A brake pedal turns on a 16 mm steel sleeve, 41 long, clamped by an M12 bolt between a large bracket and this part, which supports the bolt's other end. Taking the pivot axis as datum, the rear face of a 40 mm high crossmember, a box tube with 5 mm corner radii, lies 75 mm ahead with its middle 5 mm higher, the floor's underside is 25 mm above, and the master cylinder starts 70 mm behind. A panic push of 1000 N on the pedal brings 1.9 kN forward and 0.41 kN downward to this side of the pivot. It sits under the floor in road spray, and 60 are made a year.

Most of the load runs straight forward into the crossmember, so a plain cantilevered plate is enough. I use 6 mm S235, laser-cut and welded to the crossmember's rear face.

The weld edge is 35 mm high, from 15 mm below the pivot to 20 above. The crossmember's flat runs from 10 mm below to 20 above, so the lowest 5 mm of the edge stand over its rounded corner, and I count only 30 mm of weld. The top keeps 5 mm below the floor. The downward part bends the root by 0.41 kN × 75 = 31 N m. The forward part runs 5 mm below the middle of those 30 mm and bends it the same way by 1.9 kN × 5 = 9.5 N m. On 6 × 30² / 6 = 900 mm³ the two make 45 MPa. The forward part's direct push adds 1900 / 180 = 11 MPa, which makes 56 MPa in all. Mild steel has ample margin.

The bolt hole is 12.3 mm. The plate ends 20 mm behind the pivot with 18 mm corner radii, well clear of the cylinder. It is coated after welding.

The part in CadQuery (millimetres):

```python
"""Pedal cheek."""

import cadquery as cq

TUBE = (40, 40, 3, 5)
HALF = TUBE[0] / 2
THICK_PLATE = 6
CROSS_Y = (355, 790, 1075, 1360, 1795)
PIVOT_HOLE = 12.3
PEDAL_Y = 450

front = CROSS_Y[0] + HALF - PEDAL_Y

result = (
    cq.Workplane("XY")
    .polyline([(front, 20), (front, -15), (-30, -20), (20, -20), (20, 20)])
    .close()
    .extrude(THICK_PLATE)
    .edges("|Z")
    .edges(cq.selectors.NearestToPointSelector((-30, -20, THICK_PLATE / 2)))
    .fillet(40)
    .edges("|Z")
    .edges(">X")
    .fillet(18)
    .faces(">Z")
    .workplane(origin=(0, 0, 0))
    .hole(PIVOT_HOLE)
)
```
